Part of the suspension of a large camera head behind a vehicle: the plate between a swinging hanger above and the rubber bushes that carry the head.

- Hanger: four M6 threads at ±58 mm and ±45 mm from the centre, with screws from below.
- Bushes: one pair at each corner of a 224 mm square about the centre, one bush from above and one from below. Their necks are 18 mm in diameter, and their 28 mm collars bear on the plate. The necks suit a plate of 8 mm.
- A 7 mm cable hangs down through the plate, 130 mm from the centre on one side, and needs room to sway.
- Weight below: 46 kg at 3 g, or 1.35 kN.
- It swings close under the arm: 400 mm across at most.
- Three a year.

The bushes sit 158 mm from the centre, so a disc of 380 mm holds them with 22 mm of rim outside each hole and stays inside the 400 mm limit. The bushes fix the thickness at 8 mm.

A full disc would be heavy and would block the cable. I cut four windows of 130 × 70 mm, centred 130 mm out, between the bushes. The cable goes through one of them, and the disc stays symmetrical. That leaves four spokes, each 71 mm wide at the narrowest and leading straight from a bush to the hanger. A spoke carries 338 N at 45 mm, or 15 N m on 760 mm³: 20 MPa.

Laser cutting from 6061-T6 makes the outline, windows and 18.2 mm bush holes in one go. The M6 holes are drilled. There is also a central hole of 50.2 mm. Black anodised.

The model, in build123d:

```python
"""Hanger disc."""

from build123d import *

LEFT = (1, 0, 0)
BACK = (0, 1, 0)
UP = (0, 0, 1)
SIDES = (-1, 1)
UNDER_TOP = (Align.CENTER, Align.CENTER, Align.MAX)
CENTRE = [(0, 0)]
LEAD_IN = 0.5
CLEAR = {3: 3.4, 4: 4.5, 5: 5.5, 6: 6.6, 8: 9, 10: 11, 12: 13}
PILOT_D = 50
CHEEK_T = 12
CHEEK_IN = 52
LUG_SCREWS = 45
SOFT_T = 8
SOFT_PLATE = (160, 200)
SOFT_BUSHES = (62, 82)
DISC_D = 380
DISC_WINDOWS = 130
DISC_BUSHES = (112, 112)


def face(origin, normal=UP, x=None):
    """A working plane; its x is the product's x, or y where the normal lies along x."""
    return Plane(origin, x_dir=x or (BACK if abs(tuple(normal)[0]) > 0.99 else LEFT), z_dir=normal)


def level(z, way=1):
    return face((0, 0, z), (0, 0, way))


def corners(x, y):
    return [(sx * x, sy * y) for sx in SIDES for sy in SIDES]


def holes(plane, points, d, depth, lead_in=False):
    with Locations(*[plane.location * Pos(*p) for p in points]):
        Cylinder(d / 2, depth, align=UNDER_TOP, mode=Mode.SUBTRACT)
        if lead_in:
            Cone(d / 2, d / 2 + LEAD_IN, LEAD_IN, align=UNDER_TOP, mode=Mode.SUBTRACT)


LUG_HOLES = corners(CHEEK_IN + CHEEK_T / 2, LUG_SCREWS)
disc = True
bush_hole = 18.2
screws = LUG_HOLES
screw_hole = CLEAR[6]

with BuildPart() as plate:
    with BuildSketch():
        if disc:
            Circle(DISC_D / 2)
            with PolarLocations(DISC_WINDOWS, 4):
                SlotOverall(130, 70, rotation=90, mode=Mode.SUBTRACT)
        else:
            RectangleRounded(*SOFT_PLATE, 18)
    extrude(amount=-SOFT_T)
    holes(level(0), CENTRE, PILOT_D + 0.2, SOFT_T)
    holes(level(0), corners(*(DISC_BUSHES if disc else SOFT_BUSHES)), bush_hole, SOFT_T)
    holes(level(0), screws, screw_hole, SOFT_T)

result = plate.part
```
